- Presses a carbon brush on a commutator throughout its life.
- Datum: a plate's face, h = 0; x along the brush from the motor axis, y across it, clockwise from x as seen from above the face.
- Brush: its back is at x = 17.3 when new and 12.3 when worn. Push near y = 0, at h = 2.2 to 3.6, through a slot 1.4 mm wide.
- Force: about 1 N new, at least 0.5 N worn.
- Post: 3.3 mm across, 4.5 high, at x = 13.5, y = -8.1.
- A 1.6 mm peg, 2 mm high, at x = 9.2, y = -5, can take the reaction.
- For assembly the pushing end is drawn back behind a 1.2 mm peg at x = 17.1, y = -4.5.
- Room: inside radius 19 from the motor axis, and no higher than the post.
- Warm air with carbon dust.
- Two a motor, 40,000 a year.

A straight push spring would need room behind the brush, and the housing leaves only 1.7 mm. A torsion spring beside it fits, and its force falls slowly over 5 mm of wear.

It is coiled from 0.45 mm stainless 301 wire, which doesn't rust. About 4.9 turns on a 2.1 mm mean radius leave 0.2 mm round the post. The tail, 5.4 mm long, rests on the peg. The leg runs 6.6 mm, then bends round a 1 mm knee, so a short toe lies on the brush's back.

Fitted, it is wound up 90°, and the model shows it so. Coiled to that shape it wouldn't press at all: free, it must have 4.65 turns on a 2.21 mm mean radius, with the leg 90° further in toward the motor axis. With some 68 mm of working wire that gives about 8.6 Nmm, or 1.1 N on an 8 mm arm. On a worn brush about 0.6 N is left. The wire sees 32 × 8.6 / (π × 0.45³), about 960 MPa. Parked behind its peg it is stressed higher, but only during assembly.

The model, in build123d:

```python
"""Brush spring."""

from math import cos, radians, sin, sqrt
from build123d import *

BRUSH_BACK = 17.3
POST_AT = (13.5, -8.1)
WIRE_D = 0.45
COIL_R = 2.1
COIL_PITCH = 0.48
COIL_ANGLE = 1764
SPRING_TAIL = 5.4
SPRING_LEG = 6.6
KNEE_R = 1
KNEE_ANGLE = 73


def spring_wire():
    """The brush spring's centre line, as fitted on a new brush: tail, coil, leg, knee, and the toe that lies on the brush.

    The origin is on the post's axis at h = 0.45, with z up from the plate; y runs along the brief's x, and x along its y.
    """
    rise = COIL_PITCH * COIL_ANGLE / 360
    with BuildLine() as wire:
        coil = Helix(COIL_PITCH, rise, COIL_R)
        Line(coil @ 0 - (coil % 0) * SPRING_TAIL, coil @ 0)
        leg = Line(coil @ 1, coil @ 1 + (coil % 1) * SPRING_LEG)
        inward = (leg % 1).cross(Vector(0, 0, 1)).normalized()
        turn = radians(KNEE_ANGLE)
        knee = TangentArc(leg @ 1, leg @ 1 + ((leg % 1) * sin(turn) + inward * (1 - cos(turn))) * KNEE_R, tangent=leg % 1)
        toe = BRUSH_BACK - POST_AT[0] + WIRE_D / 2 * sqrt(1 - (knee % 1).Y ** 2)
        Line(knee @ 1, knee @ 1 + (knee % 1) * ((toe - (knee @ 1).Y) / (knee % 1).Y))
    return wire.line.edges()


coil, tail, *rest = spring_wire()
with BuildPart() as spring:
    with BuildSketch(Plane(tail @ 0, z_dir=tail % 0)):
        Circle(WIRE_D / 2)
    sweep(path=Wire([tail, coil, *rest]))

result = spring.part
```
